A toy robot's chest has an opening for a coloured panel that frames four keys and four sensor windows. 100,000 a year. x counts from the midline, y from the floor, z forward from the body's seam, in mm.

- Opening: 0.2 outside the corners (±10.5, 143.8), (±19.5, 150.5), (±31.8, 143.3), (±28, 124.3), (±15, 119.2), (0, 118), which are rounded to radii of 6, 3.5, 4, 4, 40 and 60. The chest surface there lies 39 to 43.5 forward on the midline.
- Bosses at (±35.5, 133) end at z = 27.4 and take 2.3 mm screws from behind. A circuit board's front lies at z = 26.
- Windows: 5.2 across at (±10.3, 139) and (±20.5, 139), with 6.4 mm flanges from z = 34 to 35.
- Keys: inner pair x 1 to 7.2, y 121.5 to 132; outer pair x 8.7 to 24.6, y 122.4 to 134.5; outlines supplied. They tilt about y = 135.5, z = 33.5, moving 0.45 at their switches, which lie at y = 124.8 (inner) and 127.7 (outer). Their caps narrow forward from z = 33 by 0.6° a side.
- A child must not be able to pull it out.

The panel has to fill a curved opening, guide light and keys, and hold from behind. I mould it in coloured ABS as a tray, with 1.3 mm sides and a front about 1.8 mm thick that follows the chest and stands 0.6 mm proud.

Its sides start 0.05 mm inside the opening at the back and lean 0.6° for release, so the visible gap runs from 0.13 mm at the upper corners to 0.23 mm at the bottom.

Two lugs, 1.4 mm thick, reach outward behind the chest wall. They fill the space between bosses and board exactly, so one pair of screws clamps both, and the panel can't come out forward.

Collars inside end at z = 35 and stop the windows' flanges. Their 5.35 mm bores widen toward the front, so the outer mould half forms them.

The key openings leave 0.3 mm all round, but sit 0.15 mm low: a key that hinges above its cap moves downward when it is pressed. For the outer pair that alone isn't enough. At full stroke they tilt 0.45 / 7.8 = 0.058 rad, and their lower edges sink about 0.62 mm at the panel's face; the gap there would be 0.45 mm, and 0.57 with the caps' draft, so they would strike the panel 0.05 mm too soon. The lower edges of the two outer openings therefore lie another 0.2 mm down, which leaves 0.57 + 0.2 - 0.62 = 0.15 mm free at full stroke. Their upper edges stay where they are: moved too, they would leave only 0.3 - 0.15 - 0.2 + 0.12 = 0.07 mm there.

The model, in CadQuery:

```python
"""Chest panel."""

import math
import cadquery as cq

LEFT, RIGHT = 1, -1
SKIN_DRAFT, DRAFT, RIB_DRAFT = 1.5, 1, 0.6
LIP_HEIGHT = 1.2
FIT = 0.15  # how far the panel's back edge lies outside the corners
RIB = 1.3
CORNER = 0.8
FAR = 48  # past the deepest shell
CLEAR_D = 2.5


def centred(*rows):
    """Rows (y, half width, ...) of a body that is symmetric about x = 0."""
    return tuple((y, -half, half, *rest) for y, half, *rest in rows)


def both_sides(*points):
    return [(side * x, *rest) for side in (LEFT, RIGHT) for x, *rest in points]


CHEST = centred((82, 39, 35, 26.5, 4, 4.4), (94, 44.5, 37.5, 29, 3.5, 3.6), (106, 51, 41.5, 33.5, 3, 3.3), (120, 54.5, 43.5, 38.5, 2.6, 3.2),
                (134, 56.5, 43, 40, 2.5, 3.2), (146, 56, 38.5, 37.5, 2.5, 3.2), (156, 54, 30, 32, 2.5, 3.1), (163, 51, 21, 24, 2.5, 3),
                (166.5, 47, 13, 15, 2.5, 3))
PANEL = ((10.5, 143.8, 6), (19.5, 150.5, 3.5), (31.8, 143.3, 4), (28, 124.3, 4), (15, 119.2, 40), (0, 118, 60))
PANEL_UP, PANEL_BACK, LUG_T = 0.6, 26, 1.4
PANEL_SCREWS = both_sides((35.5, 133))
SENSORS = both_sides((10.3, 139), (20.5, 139))
SENSOR_D = 5.2
INNER_KEY = ((1, 121.5), (5, 121.7), (7.2, 127.3), (4.8, 132), (1, 131.5))
OUTER_KEY = ((9.2, 130), (15.7, 134.5), (24.6, 131.4), (22.6, 126), (9.2, 122.4), (8.7, 125), (10.3, 127.5))
KEY_GAP = 0.3
OUTER_DROP = 0.2  # the outer keys tilt further, so the lower edges of their openings lie this much deeper
KEY_FRAME_Z = 33
KEY_FRAME_T = 1


def tan(degrees):
    return math.tan(math.radians(degrees))


def even(rows, count):
    """Rows at even steps, on curves that pass through the given ones and never overshoot them."""
    steps = [math.hypot(b[0] - a[0], max(abs(v - u) for u, v in zip(a[1:5], b[1:5]))) for a, b in zip(rows, rows[1:])]
    rates = [[(v - u) / h for u, v in zip(a, b)] for a, b, h in zip(rows, rows[1:], steps)]
    slopes = [rates[0], *([2 * p * q / (p + q) if p * q > 0 else 0 for p, q in zip(a, b)] for a, b in zip(rates, rates[1:])), rates[-1]]
    out = []
    for i in range(count):
        s, k = i * sum(steps) / (count - 1), 0
        while k < len(steps) - 1 and s > steps[k]:
            s, k = s - steps[k], k + 1
        t, h = s / steps[k], steps[k]
        out.append(tuple((1 + 2 * t) * (1 - t) ** 2 * a + t * (1 - t) ** 2 * h * p + t * t * (3 - 2 * t) * b + t * t * (t - 1) * h * q
                         for a, b, p, q in zip(rows[k], rows[k + 1], slopes[k], slopes[k + 1])))
    return out


def laid(rows, wall):
    """The rows of the surface that lies one wall inside the given one (outside, if negative): a ball of that radius is rolled along it."""
    fine, way = even(rows, 600), math.copysign(1, wall)
    low, high = rows[0][0], rows[-1][0]
    inset, rows = max(wall, 0), []
    for row in even(fine, 60):
        y = low + inset + (row[0] - low) * (high - low - 2 * inset) / (high - low)
        near = [(r, math.sqrt(max(wall ** 2 - (r[0] - y) ** 2, 0))) for r in fine if abs(r[0] - y) <= abs(wall) + 1e-6]
        x0, x1, ahead, behind = (sign * way * min(way * sign * r[i] - depth for r, depth in near) for i, sign in ((1, -1), (2, 1), (3, 1), (4, 1)))
        rows.append((y, x0, x1, ahead, behind, *row[5:]))
    return even(rows, min(max(round((rows[-1][0] - rows[0][0]) / 3), 8), 26))


def arch(y, x0, x1, base, crown, power, slope, lean):
    """Half a section at height y, from x1 over its crown to x0. power: 2 an ellipse, 6 nearly square; slope is its draft; lean tilts it, for the draft of the end faces."""
    x, half, high = (x0 + x1) / 2, (x1 - x0) / 2, crown - base
    inward = min(slope * abs(high), 0.6 * half)
    turns = [k * math.pi / 400 for k in range(401)]
    rise = [abs(math.sin(t)) ** (2 / power) if 0 < k < 400 else 0 for k, t in enumerate(turns)]
    fine = [(x + (half - inward * r) * math.copysign(abs(math.cos(t)) ** (2 / power), math.cos(t)), y + lean * (base + high * r), base + high * r) for t, r in zip(turns, rise)]
    run = [0]
    for a, b in zip(fine, fine[1:]):
        run.append(run[-1] + math.dist(a, b))
    between = []
    for k in range(1, 14):
        s = run[-1] * k / 14
        i = sum(r <= s for r in run) - 1
        between.append([a + (b - a) * ((s - run[i]) / (run[i + 1] - run[i])) for a, b in zip(fine[i], fine[i + 1])])
    points = [cq.Vector(*point) for point in (fine[0], *between, fine[-1])]
    ways = [cq.Vector(-inward, way * lean * high, way * high).normalized() * (run[-1] / 14) for way in (1, -1)]
    return cq.Edge.makeSpline(points, tangents=ways, parameters=list(range(15)), scale=False)


def reach(wall):
    """How far a half body runs past the seam: the outside by the lip's height, what lies inside it a little further."""
    return LIP_HEIGHT + 0.4 * max(wall, 0)


def body(rows, wall):
    """The front half of a smooth solid along y through rows (y, x0, x1, depth to +z, depth to -z, fullness of both)."""
    rows, wires = laid(rows, wall), []
    for k, (y, x0, x1, ahead, _, power, _) in enumerate(rows):
        a, b = rows[max(k - 1, 0)], rows[min(k + 1, len(rows) - 1)]
        slope = tan(SKIN_DRAFT) * min(math.hypot(1, max(abs(b[1] - a[1]), abs(b[2] - a[2])) / (b[0] - a[0])), 4)
        lean = tan(DRAFT) * (1 - 2 * (y - rows[0][0]) / (rows[-1][0] - rows[0][0]))
        front = arch(y, x0, x1, -reach(wall), ahead, power, slope, lean)
        wires.append(cq.Wire.assembleEdges([front, cq.Edge.makeLine(front.endPoint(), front.startPoint())]))
    return cq.Solid.makeLoft(wires)


def outline(points, z, radius=0, grow=0):
    """A closed wire at height z through corners (x, y) or (x, y, radius), grown all round."""
    corners = [(cq.Vector(p[0], p[1]), p[2] if len(p) > 2 else radius) for p in points]
    if sum(a.cross(b).z for (a, _), (b, _) in zip(corners, corners[1:] + corners[:1])) < 0:
        corners.reverse()
    bends = []
    for (a, _), (b, r), (c, _) in zip(corners[-1:] + corners[:-1], corners, corners[1:] + corners[:1]):
        come, go = (b - a).normalized(), (c - b).normalized()
        turn = math.atan2(come.cross(go).z, come.dot(go))
        out = cq.Vector((come + go).y, -(come + go).x).normalized()
        r = max(min(r, 0.49 * min((b - a).Length, (c - b).Length) / abs(math.tan(turn / 2))) + math.copysign(1, turn) * grow, 0.2)
        b, leg = b + out * (grow / math.cos(turn / 2)), r * abs(math.tan(turn / 2))
        bends.append((b - come * leg, b - out * math.copysign(r / math.cos(turn / 2) - r, turn), b + go * leg))
    wire = cq.Workplane("XY", origin=(0, 0, z)).moveTo(bends[-1][2].x, bends[-1][2].y)
    for start, middle, end in bends:
        wire = wire.lineTo(start.x, start.y).threePointArc((middle.x, middle.y), (end.x, end.y))
    return wire.close()


def mirrored(half):
    """The corners of a symmetric outline, from those on its +x side."""
    return [*half, *((-x, *rest) for x, *rest in half[::-1] if x)]


def panel_box(inset):
    back = PANEL_BACK - inset
    return (
        outline(mirrored(PANEL), back, grow=FIT - inset)
        .extrude(FAR - back, taper=RIB_DRAFT)
        .intersect(cq.Workplane(obj=body(CHEST, 1.4 * inset - PANEL_UP)))
    )


SENSOR_Z = KEY_FRAME_Z + KEY_FRAME_T


def sensor_posts(d):
    """Round bosses or holes at the sensors, d across at the back; they widen toward the front by the draft."""
    height = FAR - SENSOR_Z - 1
    post = cq.Solid.makeCone(d / 2, d / 2 + height * tan(RIB_DRAFT), height, cq.Vector(0, 0, SENSOR_Z + 1))
    return cq.Workplane("XY").pushPoints(SENSORS).eachpoint(lambda loc: post.moved(loc))


room = (
    panel_box(RIB)
    .faces("%BSPLINE").edges().fillet(CORNER)
    .cut(sensor_posts(SENSOR_D + 2.6))
)

lugs = (
    cq.Workplane("XY", origin=(0, 0, PANEL_BACK))
    .pushPoints([(x - math.copysign(2.8, x), y) for x, y in PANEL_SCREWS])
    .rect(12, 6.5)
    .extrude(LUG_T)
    .edges("|Z").fillet(3)
    .pushPoints(PANEL_SCREWS)
    .circle(CLEAR_D / 2)
    .cutBlind(LUG_T)
)

# the lower edges of the outer two keys are moved down by the drop
outer_key = [(x, y - OUTER_DROP * (k in (3, 4))) for k, (x, y) in enumerate(OUTER_KEY)]

panel = panel_box(0).union(lugs).cut(room)
for key in (INNER_KEY, outer_key):
    opening = (
        outline(key, KEY_FRAME_Z, 1.2, KEY_GAP)
        .extrude(FAR - KEY_FRAME_Z)
        .translate((0, -KEY_GAP / 2, 0))  # the keys tilt downward
    )
    panel = panel.cut(opening).cut(opening.mirror("YZ"))

result = panel.cut(sensor_posts(SENSOR_D + 0.15))
```
